Two of these turn a pneumatic table's pinion. Datum: the rack's middle, on the cylinder's axis, in mm.

- Cylinder: 21; travel 14.5 each way. The pinion's opening reaches 9 each way from mid-travel; no seal may cross it.
- Pinion: 14 teeth, module 1.25, 20°, shift 0.3; its axis is 16.5 away. Tooth force 193 N.
- Stop end: an absorber's nose, 8.8 across, 2 off axis toward the teeth, strikes with 405 N. This end carries a wear ring (18.8 inside, 3 wide) and a lip seal (15 inside, 2.5 wide).
- Other end: a separate seal carrier, 13 long with a 6 bore, held by a push-on ring in a pocket 3 deep.
- At assembly its roll and depth are set from the stop end.
- Greased, unlubricated air. 40,000 a year.

Stainless 303 turns freely and does not rust in damp air. It stays unhardened and relies on the grease, which I accept as its wear limit.

The piston is 20.5 mm across, so the wear ring guides it and not the metal. The rack is cut into a flat on the round: 11 gaps at 3.93 mm pitch, where the travel uses 7.4. If one tooth takes all 193 N at its tip, the root sees 193 × 2.8 / (16.9 × 3.04² / 6) = 21 MPa.

The seal groove starts 31.8 mm from the middle. At full travel that is 17.3, still 8.3 clear of the opening.

The other end steps down to a 5.97 mm stem, 12.7 long, for the carrier and its ring. An M3 hole in the stop end takes a setting rod. It lies 5 mm off axis, away from the teeth, so the absorber's nose misses it.

CAD program (build123d, mm):

```python
"""Rack piston."""

from math import pi, radians, tan
from build123d import *

M3 = (3, 0.5, 2.5)
edge_break, lead_in = 0.3, 0.5
module, teeth, shift, pressure_angle, backlash = 1.25, 14, 0.3, 20, 0.06
pitch_r = module * teeth / 2
bore_x = 16.5
piston_d, piston_half, rack_half, rack_gaps = 20.5, 36.5, 23.5, 11
rack_line = bore_x - pitch_r - shift * module
wear_groove_d, wear_groove_at, wear_groove_w = 18.8, 27.6, 3.2
seal_groove_d, seal_groove_at, seal_groove_w = 15, 31.8, 3
stem_d, stem_play, stem_l = 6, 0.03, 12.7
setting_hole_x, setting_thread, setting_drill = -5, 5, 6  # M3 opposite the teeth, for the rod that sets the rack's roll and depth
HANGING = (Align.CENTER, Align.CENTER, Align.MAX)


def half_section(*points):
    """A closed outline of (radius, z) points, to revolve about Z."""
    with BuildSketch(Plane.XZ) as section:
        with BuildLine():
            Polyline(*points, close=True)
        make_face()
    return section.sketch


def tapped_hole(thread, thread_depth, drill_depth):
    """A countersunk thread and its tap drill, at the active locations."""
    major, _, core = thread
    CounterSinkHole(major / 2, major / 2 + edge_break, thread_depth, 90)
    Cylinder(core / 2, drill_depth, align=HANGING, mode=Mode.SUBTRACT)


def piston_head(way):
    """The wear ring's and the seal's grooves and the end land, as (radius, z) points; way is 1 at the stop end, toward +z; -1 would mirror them."""
    points = []
    for d, at, width in ((wear_groove_d, wear_groove_at, wear_groove_w), (seal_groove_d, seal_groove_at, seal_groove_w)):
        points += [(piston_d / 2, at), (d / 2, at), (d / 2, at + width), (piston_d / 2, at + width)]
    points += [(piston_d / 2, piston_half - lead_in), (piston_d / 2 - lead_in, piston_half)]
    return [(r, way * z) for r, z in points]


stem_r, stem_end = (stem_d - stem_play) / 2, -rack_half - stem_l
gap_w = module * (pi / 2 + 2 * tan(radians(pressure_angle))) + backlash
with BuildPart() as piston:
    revolve(half_section(
        (0, stem_end), (stem_r - lead_in, stem_end), (stem_r, stem_end + lead_in), (stem_r, -rack_half),
        (piston_d / 2 - edge_break, -rack_half), (piston_d / 2, edge_break - rack_half), *piston_head(1), (0, piston_half)), Axis.Z)
    # The flat at the teeth's tips, then the gaps
    with Locations((rack_line + module, 0, 0)):
        Box(piston_d, piston_d, 2 * rack_half, align=(Align.MIN, Align.CENTER, Align.CENTER), mode=Mode.SUBTRACT)
    with BuildSketch(Plane.XZ):
        with Locations((rack_line - module / 8, 0)):
            with GridLocations(0, pi * module, 1, rack_gaps):
                Trapezoid(gap_w, 2.25 * module, 90 - pressure_angle, rotation=90)
    extrude(amount=piston_d / 2, both=True, mode=Mode.SUBTRACT)
    with Locations((setting_hole_x, 0, piston_half)):
        tapped_hole(M3, setting_thread, setting_drill)

result = piston.part
```
